The four upright corners of a storage cabinet are to be closed by a smooth rounded cover that also hides the side screws of the skin. Seen from above, and measured from the corner's inner axis, the two neighbouring skin faces lie 85 mm out, the panels end on the two planes through the axis, and their screw heads stand 3 mm into the corner at 65 mm from it. The cover goes between two 10 mm steel plates, 3,955 mm apart, which can be drilled anywhere; it goes on after the panels whose screws it hides and may be fastened only at these plates, with no screw in its face, and 480 are needed a year.

Almost 4 m of constant section, 480 times a year, is 1.9 km of profile, which pays for an extrusion die. Rolled sheet would need brackets welded in for its end screws.

The section is a quarter ring of 85 mm outside radius, so it runs flush into both skin faces. The wall is 2.5 mm. Its edges start 0.3 mm off the panels' planes, so it goes in without scraping them.

The fastening is part of the section. A round port, 11 mm across, hangs on a short web inside the curve, 72 mm from the axis on the 45 degree line, well away from the panels' screw heads. It has a 5 mm bore, tapped M6 for 20 mm at both ends, so one screw through each plate holds the trim.

The profile is 6063-T6, sawn 3,953 mm long. The whole distance between the plates, 3,955 mm, would leave no play, and a trim sawn slightly long, or plates welded slightly close, would keep it from going in. The trim stands on the lower plate, and the 2 mm gap at the top is shimmed round the screw before that is tightened.

CAD program (CadQuery, mm):

```python
"""Corner trim."""

from math import cos, radians, sin
import cadquery as cq

HEIGHT = 4000
TRIM_R, TRIM_WALL, TRIM_PORT, TRIM_FOOT = 85, 2.5, 72, 35
PLATE_T = 10
TRIM_PLAY = 2  # lets the trim in between the plates; shimmed at the top


def polar(r, angle):
    return r * cos(radians(angle)), r * sin(radians(angle))


length = HEIGHT - PLATE_T - TRIM_FOOT - TRIM_PLAY
port = polar(TRIM_PORT, 45)

quarter = (
    cq.Workplane("XY")
    .box(TRIM_R, TRIM_R, length, centered=False)
    .translate((0.3, 0.3, 0))
)
boss = cq.Workplane("XY").moveTo(*port).circle(5.5).extrude(length)
rib = (
    cq.Workplane("XY")
    .center(TRIM_R - 5, 0)
    .rect(7, 3)
    .extrude(length)
    .rotate((0, 0, 0), (0, 0, 1), 45)
)
bore = cq.Workplane("XY").moveTo(*port).circle(2.5).extrude(length)

p = (
    cq.Workplane("XY")
    .circle(TRIM_R)
    .circle(TRIM_R - TRIM_WALL)
    .extrude(length)
    .intersect(quarter)
    .union(boss)
    .union(rib)
    .cut(bore)
)
for z, way in ((0, 1), (length, -1)):
    p = p.cut(
        cq.Workplane("XY", origin=(0, 0, z))
        .moveTo(*port)
        .circle(6 / 2)
        .extrude(way * 20)
    )

result = p
```
